Pupils aged 10 and up take the hood off a classroom robot many times a term, with fingers only. We need the screw that holds it, two per robot, 6,000 a year.

Measured from the hood's outer face, along the screw's axis: the hood is 1.5 mm thick, with a slot 3.6 mm wide and 5.2 mm long. The screw may end up anywhere along that slot. Below it lies a 1.5 mm chassis sheet with a pressed-in M3 × 0.5 nut, whose thread runs from 2.1 to 4.5 mm deep. Behind the nut there is free space. The screw only clamps the hood down. It lives indoors and is handled with sweaty hands.

Fingers need a tall, rough head, and the slot needs a wide one. With an M3 screw at one end of the slot, the far end is 2.6 + 1.1 = 3.7 mm from its axis. An 8 mm head still covers that, where a 7 mm one would not. The head is 6.5 mm high, with a straight knurl of 32 ribs, 0.2 mm deep.

The shank is 6 mm long, so it fills the whole nut and passes it by 1.5 mm, of which 0.4 is the lead-in chamfer. Under the head a neck of 2.3 mm, just below the thread's core, gives the threading tool somewhere to run out. It is 1.3 mm long and stays inside the hood's thickness, so the nut meets full thread.

It is turned, threaded and knurled from C360 brass bar, which cuts freely, then tumbled and nickel plated against tarnish from hands.

CAD program (CadQuery, mm):

```python
"""Thumb screw."""

import cadquery as cq

M3 = 3
THUMB_D = 8
THUMB_H = 6.5
KNURL_RIBS, KNURL_DEPTH = 32, 0.2
THUMB_L = 6
THUMB_NECK = 1.3
THUMB_NECK_D = 2.3

head = cq.Workplane("XY").circle(THUMB_D / 2).extrude(THUMB_H).faces(">Z").edges().chamfer(0.4)
knurl = (  # straight knurl
    cq.Workplane("XY")
    .polarArray(THUMB_D / 2, 0, 360, KNURL_RIBS)
    .polygon(4, 2 * KNURL_DEPTH)
    .extrude(THUMB_H)
)
neck = cq.Workplane("XY").circle(THUMB_NECK_D / 2).extrude(-THUMB_NECK)
thread = (
    cq.Workplane("XY", origin=(0, 0, -THUMB_L))
    .circle(M3 / 2)
    .extrude(THUMB_L - THUMB_NECK)
    .faces("<Z")
    .edges()
    .chamfer(0.4)
)

result = head.cut(knurl).union(neck).union(thread)
```
